The small cabinet at the side of a massage bed needs a wall round its three open sides. A technician must be able to pull it away sideways, fan included, without disturbing the lid or the column above.

Heights are from the floor, depths from the bed's side panel. The cabinet's floor plate is 465 wide, ends at depth 360 with R35 corners, and lies at 105 to 120 high. The lid is 471 wide, ends at depth 363 with R38 corners, and its underside is at 486. Two posts offer M5 threads at depth 25, heights 142 and 467; their outward faces are 467 apart. A 120 mm fan (114 opening, 4.5 holes on a 105 square) goes on the foot-end side at depth 185, height 298. Castors swivel below 90. The bed runs on mains, so the wall takes an earth lead on an M4 stud inside. Expect knocks from knees and cleaning machines, and daily disinfectant. 150 a year.

A single U of sheet covers all three sides without a seam, and its open side lets it slide off away from the bed. It is 471 mm wide over the outside, so 2 mm walls just meet the post faces 467 apart. The corners are R38 like the lid's, which leaves 1 mm round the floor plate.

The lower edge is at 110, which covers the floor plate's top edge and stays clear of the castors. The upper edge is at 485.5, half a millimetre under the lid, so the lid can stay put. The legs stop 4 mm short of the bed's panel.

Four M5 screws hold it, two in each leg near the bed. Their 6 mm holes take up the frame's welding error. The fan's opening and four holes are in the foot-end leg only, so the fan comes away with the skirt.

It is laser cut flat from DC01, then the two corners are rolled. An M4 x 10 earth stud, which the program leaves out, is welded inside the outer wall before coating, at height 450 and 140 mm from the foot end, and is kept bare. Powder coat stands up to wiping.

The part in OpenSCAD (millimetres):

```openscad
// Side skirt. z is the height from the floor. y runs from the skirt's outer face toward the bed,
// whose side panel is at y = 363; the foot end is at -x.

$fn = 192;

SHEET = 2;  // thickness of the skirt and of the lid
PANEL_GAP = 1;
FAN_Z = 298;
FAN_PITCH = 105;
FAN_HOLE = 114;
HANGER = 40;
SIDE_IN = 279;
SIDE_OUT = 638;
SIDE_FOOT = -85;
SIDE_HEAD = 386;
SIDE_R = 38;
SIDE_LOW = 110;
SIDE_TOP = 488;
SIDE_FAN_X = 460;
SIDE_SCREWS = [142, 467];
CLEAR_4 = 4.5;
CLEAR_5 = 5.5;

SIDE_POST_X = SIDE_IN + HANGER / 2 + 1;

half = (SIDE_HEAD - SIDE_FOOT) / 2;
leg = SIDE_OUT - SIDE_IN;
high = SIDE_TOP - SHEET - PANEL_GAP / 2;

// A rectangle from y = front to y = back, with its two front corners rounded.
module outline(half, front, back, r) {
    hull() {
        for (side = [-1, 1])
            translate([side * (half - r), front + r]) circle(r);
        translate([-half, back - 1]) square([2 * half, 1]);
    }
}

// A round hole through the leg at side * half.
module leg_hole(side, y, z, d) {
    translate([side * half, y, z])
        rotate([0, 90, 0])
            cylinder(h = 4 * SHEET, d = d, center = true);
}

module fan_cuts(side, y, z) {
    leg_hole(side, y, z, FAN_HOLE);
    for (a = [-1, 1], b = [-1, 1])
        leg_hole(side, y + a * FAN_PITCH / 2, z + b * FAN_PITCH / 2, CLEAR_4);
}

module side_skirt() {
    difference() {
        translate([0, 0, SIDE_LOW])
            linear_extrude(high - SIDE_LOW)
                difference() {
                    outline(half, 0, leg, SIDE_R);
                    outline(half - SHEET, SHEET, leg + 1, SIDE_R - SHEET);
                }
        for (side = [-1, 1], z = SIDE_SCREWS)
            leg_hole(side, SIDE_OUT - SIDE_POST_X, z, CLEAR_5 + 0.5);
        fan_cuts(-1, SIDE_OUT - SIDE_FAN_X, FAN_Z);
    }
}

side_skirt();
```
